A blower cools a finned motor from behind. This part carries it and leads its air on to the fins.

Zero is the motor housing's rear face, plus is rearward. The housing is 165 mm wide and reaches 73.5 mm above the axis.

- Motor: four posts with M5 threads, at ±59 and ±59 mm, ending at +33. A sensor cover, 83 mm across, reaches +53.
- Fan: 130 mm impeller at 2,700 rpm; its motor has a 58 mm face with four M4 threads on a 46 mm circle, at 45° and every 90° on. Its leads leave 20 mm above the axis, through a grommet for an 8 mm hole.
- Fan duct: 141 mm outside, 135 inside, M5 threads 76.5 mm from the axis at 36° and every 90° on, seen from behind.
- Mains connector: 27 mm square, on top at +44, four M3 at 19.8 mm square, 14 mm lead hole with a sealing disc 16.4 × 2 mm.
- An earth point.

Fan, duct and finger guard weigh 1.45 kg. Stay within 180 mm width. The blower should come off in one piece. 3,000 a year.

So many mountings in one thin shell call for a pressure die casting, in A380 with walls of 2.1 to 2.7 mm and a 3 mm back. Inside it is 165 mm wide at the mouth, the same as the housing, so at the sides the air meets the fins without a step. On top the inside reaches 75 mm above the axis, which leaves a gap of 1.5 mm over the housing, where a little air escapes.

Four hollow columns stand on the motor's posts. Long M5 screws pass through them from behind, outside the duct, so the whole blower comes off with four screws.

The fan hangs on a 62 mm plate held by four spokes 9 mm wide. The windows between them open to 128 mm, with 6° of draft so that the thin spokes release from the die. The back's inner face lies at +61, 8 mm behind the sensor cover. A 2 mm high rim, 134.5 mm across, centres the duct.

The connector's seat is milled flat, since drafted walls slope, and a recess 1.6 mm deep squeezes the 2 mm sealing disc.

The part in CadQuery (millimetres):

```python
"""Shroud. Z = 0 is its mouth, 0.5 mm behind the housing's rear face; Z points rearward and Y up.

Names in _X are stations from the motor's front flange, where the housing's rear face is at 325.
"""

import math
import cadquery as cq

DRAFT = 2
HOUSING_X, HOUSING_L = 24, 301
HOUSING_END_X = HOUSING_X + HOUSING_L
BLOWER_X = 369
REAR_RIB = 3
POST_AT, POST_D, POST_H = 59, 10, 33
POST_POINTS = [(i * POST_AT, j * POST_AT) for i in (1, -1) for j in (1, -1)]
SHROUD_X, SHROUD_L, SHROUD_HALF, SHROUD_TOP, SHROUD_CORNER = 325.5, 63.5, 85, 77.5, 135.5
SHROUD_STEPS = [(0, 0), (20, 0.3), (23, 1), (SHROUD_L, 1.6)]  # how far the outside has drawn in at each station
SHROUD_WALL, SHROUD_BACK_T, INLET_D, FAN_PLATE_D, SPOKE_W, WINDOW_DRAFT = 2.5, 3, 128, 62, 9, 6
PAD_Y, PAD_UNDER_Y, SHROUD_EARTH_AT, SHROUD_BOSS_H = 75.7, 70, (28, 63.5), 6
DUCT_BORE = 135
DUCT_PILOT_H = 2
EAR_R = 76.5
EAR_ANGLE = 36
FAN_PCD = 46
FAN_LEAD_R = 20
FAN_LEAD_HOLE = 8
FOOT = 27
FOOT_HOLES = 19.8
LEAD_HOLE = 14
LEAD_SEAL_SEAT = 16.5
LEAD_SEAL_DEPTH = 1.6
FOOT_POINTS = [(i * FOOT_HOLES / 2, j * FOOT_HOLES / 2) for i in (1, -1) for j in (1, -1)]
CLEAR = {3: 3.4, 4: 4.5, 5: 5.5, 6: 6.6}  # ISO 273 medium


def tan(angle):
    return math.tan(math.radians(angle))


def polar(r, angle):
    return r * math.cos(math.radians(angle)), r * math.sin(math.radians(angle))


EAR_POINTS = [polar(EAR_R, EAR_ANGLE + 90 * k) for k in range(4)]
FAN_POINTS = [polar(FAN_PCD / 2, 45 + 90 * k) for k in range(4)]


def turned(points):
    """A round piece from its half section: radius and height."""
    return cq.Workplane("XZ").polyline(points).close().revolve(360, (0, 0, 0), (0, 1, 0))


def bosses(points, d, foot, tip, draft=DRAFT):
    """Drafted bosses at points, each d across at its tip."""
    boss = turned([(0, foot), (d / 2 + abs(tip - foot) * tan(draft), foot), (d / 2, tip), (0, tip)]).val()
    return cq.Workplane("XY").pushPoints(points).eachpoint(lambda loc: boss.moved(loc))


SHROUD_FLOOR = SHROUD_L - SHROUD_BACK_T
COLUMN_FOOT = HOUSING_END_X + POST_H - SHROUD_X
PAD_Z = BLOWER_X - SHROUD_X
PAD_SIZE, PAD_CORNER = FOOT + 2, 3


def shroud_outline(z, inset, radius=3.0):
    half, top, corner = SHROUD_HALF - inset, SHROUD_TOP - inset, SHROUD_CORNER - inset * math.sqrt(2)
    side = [(corner - half, -half), (half, half - corner), (half, corner - half), (corner - top, top)]
    points = side + [(-x, y) for x, y in side[::-1]]
    wire = cq.Wire.makePolygon([cq.Vector(x, y, 0) for x, y in points], close=True)
    return wire.fillet2D(radius, wire.Vertices()).moved(cq.Location((0, 0, z)))


shell = cq.Solid.makeLoft([shroud_outline(*step) for step in SHROUD_STEPS], True)
room = cq.Solid.makeLoft(
    [shroud_outline(0, SHROUD_WALL, 2), shroud_outline(SHROUD_FLOOR, SHROUD_WALL + SHROUD_STEPS[-1][1], 2)], True
)
part = cq.Workplane(obj=shell).cut(cq.Workplane(obj=room))

# what follows is: columns that stand on the motor's posts, the earth boss, the connector's pad, the rim that centres the duct, and the windows between the fan's spokes
part = part.union(bosses(POST_POINTS, POST_D, SHROUD_FLOOR + 1, COLUMN_FOOT, 1.5))
ribs = (
    cq.Workplane("XY", origin=(0, 0, SHROUD_FLOOR + 1))
    .polarArray(POST_AT * math.sqrt(2) + 6.7, 45, 360, 4)
    .rect(7, REAR_RIB + 0.5)
    .extrude(COLUMN_FOOT + 1 - SHROUD_FLOOR, taper=1)
)
part = part.union(ribs)

part = part.union(bosses([SHROUD_EARTH_AT], 8, SHROUD_FLOOR + 1, SHROUD_FLOOR - SHROUD_BOSS_H))

pad_block = (
    cq.Workplane("XY", origin=(0, PAD_UNDER_Y + 2.3, SHROUD_FLOOR + 1))
    .rect(PAD_SIZE + 2, 6)
    .extrude(PAD_Z - PAD_SIZE / 2 - SHROUD_FLOOR - 1, taper=1)
)
part = part.union(pad_block)

r = DUCT_BORE / 2 - 0.25
rim = turned([
    (INLET_D / 2 + 0.3, SHROUD_L),
    (r, SHROUD_L),
    (r - 0.1, SHROUD_L + DUCT_PILOT_H - 0.6),
    (r - 0.7, SHROUD_L + DUCT_PILOT_H),
    (INLET_D / 2 + 0.5, SHROUD_L + DUCT_PILOT_H),
])
part = part.union(rim)

window_sketch = (
    cq.Sketch()
    .circle(INLET_D / 2)
    .circle(FAN_PLATE_D / 2, mode="s")
    .rect(INLET_D + 2, SPOKE_W, mode="s")
    .rect(SPOKE_W, INLET_D + 2, mode="s")
    .vertices()
    .fillet(3)
    .reset()
)
windows = (
    cq.Workplane("XY", origin=(0, 0, SHROUD_L))
    .placeSketch(window_sketch)
    .extrude(-SHROUD_BACK_T, taper=WINDOW_DRAFT)
)
part = part.cut(windows)

pad = cq.Workplane("ZX", origin=(0, PAD_Y, PAD_Z))
part = part.cut(pad.rect(PAD_SIZE, PAD_SIZE).extrude(3).edges("|Y").fillet(PAD_CORNER))
part = (
    part.copyWorkplane(cq.Workplane("ZX", origin=(0, PAD_Y, PAD_Z)))
    .pushPoints([(0, 0)])
    .cboreHole(LEAD_HOLE, LEAD_SEAL_SEAT, LEAD_SEAL_DEPTH, 9)
    .pushPoints(FOOT_POINTS)
    .hole(3, 9)
)

part = (
    part.copyWorkplane(cq.Workplane("XY", origin=(0, 0, SHROUD_L)))
    .pushPoints(POST_POINTS)
    .hole(CLEAR[5], SHROUD_L - COLUMN_FOOT + 1)
)
for points, d in ((EAR_POINTS, CLEAR[5]), ([SHROUD_EARTH_AT], 4), (FAN_POINTS, CLEAR[4]), ([(0, FAN_LEAD_R)], FAN_LEAD_HOLE)):
    part = part.pushPoints(points).hole(d, SHROUD_BACK_T + SHROUD_BOSS_H + 1)

result = part
```
